- Carries a milling machine's control pendant from the end of a swinging arm down to the operator, with a 14 mm cable inside.
- Distances are from the arm's post, heights from the floor.
- The arm is a mild steel box that ends at 1,840 mm. Inside it is 102 mm wide and 114 mm high. Two cross plates, at 1,540 to 1,550 mm and 1,830 to 1,840 mm, hold this part with its axis 3,340 mm high.
- The pendant hangs on a vertical axis at 3,290 mm, with its top at 1,900 mm. It turns ±80° by hand, on a 12 mm high mild steel ring round this part's lower end. Above the ring, the pendant's collar has a bore of 89.4 mm.
- The pendant weighs about 45 kg.
- Coolant splashes reach it. One per machine, six a year.

Out along the arm and then straight down, with a cable inside: one bent tube does this without a joint. It is S235, which bends cold and welds to the cross plates and the ring. Bare, it would rust under the coolant, so its outside is painted once it is welded. The lowest 45 mm stay bare and are greased instead: the collar turns there, and would scrape the paint off.

The outside is 88.9 mm. At that size it has 0.25 mm all round in the pendant's collar, and it fits the arm's 102 mm width. But stock tube may be 1% over, 89.8 mm, and would not enter the collar's 89.4 mm. So the tube is measured first, at its widest, and the designers of the pieces round it are asked to bore them to that size: the collar 0.5 mm larger, which keeps the 0.25 mm all round, and the ring and the cross plates 0.2 mm larger, so that they slide on for welding. The model below shows the tube at its nominal 88.9 mm.

The wall is 4 mm. At the arm's mouth the pendant gives 45 × 9.81 × 1.45 m = 640 N·m, and the tube's own weight about 230 N·m more. With a section modulus of 21,700 mm³ this makes 40 MPa, well under the 235 MPa at which the steel yields.

The bend has a radius of 580 mm on the centre line. Its outer side stretches by 44.5 / 580 = 8%, which S235 takes easily, and the cable can be drawn round it.

The upper end reaches 300 mm into the arm, through both cross plates. The lower end stops at 1,900.5 mm, just above the pendant's top.

The part in CadQuery (millimetres):

```python
"""Pendant tube. Painted outside, but greased over the lowest 45 mm, where the pendant's collar turns."""

import cadquery as cq

ARM_REACH = 3290
HUB_W = 160
ARM_SOLE = [(HUB_W / 2, 3070), (900, 3278), (1840, 3278)]
TUBE_D, TUBE_WALL, TUBE_Z, TUBE_BEND, TUBE_IN = 88.9, 4, 3340, 580, 300
PENDANT_TOP = 1900
TUBE_LINE = [(ARM_SOLE[-1][0] - TUBE_IN, TUBE_Z), (ARM_REACH, TUBE_Z), (ARM_REACH, PENDANT_TOP + 0.5)]


def bent_tube(corners, r, d, wall):
    """A tube through corners (x, z): level along +x, then straight down."""
    start, bend, end = corners
    path = (
        cq.Workplane("XZ")
        .moveTo(*start)
        .lineTo(bend[0] - r, bend[1])
        .tangentArcPoint((bend[0], bend[1] - r), relative=False)
        .lineTo(*end)
    )
    return (
        cq.Workplane("YZ", origin=(start[0], 0, start[1]))
        .circle(d / 2)
        .circle(d / 2 - wall)
        .sweep(path)
    )


result = bent_tube(TUBE_LINE, TUBE_BEND, TUBE_D, TUBE_WALL)
```
